Four thermoelectric plates cool the cabin of a drone dock, and this part carries their waste heat into a stream of outside air. The plates are 40 x 40 mm, in two rows centred at x ±20.1 and y ±22.5 from the middle of its top face. Six M4 screws at x ±20 and y −50, 0 and 50 come from above and pull the stack together. Below the face is an air duct 144 mm wide and 128 mm high, with air flowing along x. It is free from x −77 to 91, and a baffle 81 mm below the face keeps the air from passing under the fins. About 400 W must leave, with outside air at up to 45 °C and a thermal cut-out at 85 °C. The yearly need is 5,000.

With 40 K between outside air and cut-out, fin area decides the part. 33 fins, 68 mm high and 150 mm long, give 33 × 2 × 0.068 × 0.150 = 0.67 m². At an assumed 30 W/m²K, fins so thin and deep have an efficiency of about 66%, so 400 W costs 400 / (30 × 0.67 × 0.66) = 30 K. That leaves 10 K for the air's own warming and the spread of heat in the base. All this is still to be tested.

Fins of 0.8 mm at 4 mm pitch are too thin and deep for an ordinary extrusion, so they are skived from a 6063 block. They run along the airflow.

The base is 12 mm thick, to spread heat from the four plates over a width of 128.8 mm. Skiving bows it, so its face is milled flat afterwards. A bowed face would load the brittle plates unevenly and thicken the paste.

The M4 threads are 7.5 mm deep in 9.5 mm holes. That leaves 2.5 mm of metal below, so no hole opens into the wet duct.

The part in CadQuery (millimetres):

```python
"""Outer heat sink, drawn upside down: the face for the plates lies at z = 0, and the fins stand up from the base."""

import cadquery as cq

PELTIER = 40
STACK_SCREWS = [(s * PELTIER / 2, y) for y in (-50, 50, 0) for s in (-1, 1)]  # each Peltier plate lies between two screws
HOT_L, HOT_BASE, HOT_FIN, HOT_PITCH, HOT_HEIGHT, HOT_COUNT = 150, 12, 0.8, 4, 68, 33

HOT_W = HOT_PITCH * (HOT_COUNT - 1) + HOT_FIN

base = cq.Workplane("XY").rect(HOT_L, HOT_W).extrude(HOT_BASE)
fins = (
    cq.Workplane("XY")
    .workplane(offset=HOT_BASE)
    .rarray(1, HOT_PITCH, 1, HOT_COUNT)
    .rect(HOT_L, HOT_FIN)
    .extrude(HOT_HEIGHT)
)
screw_holes = (
    cq.Workplane("XY")
    .pushPoints(STACK_SCREWS)
    .circle(4 / 2)
    .extrude(7.5)
    .pushPoints(STACK_SCREWS)
    .circle(3.3 / 2)
    .extrude(9.5)
)

result = base.union(fins).cut(screw_holes)
```
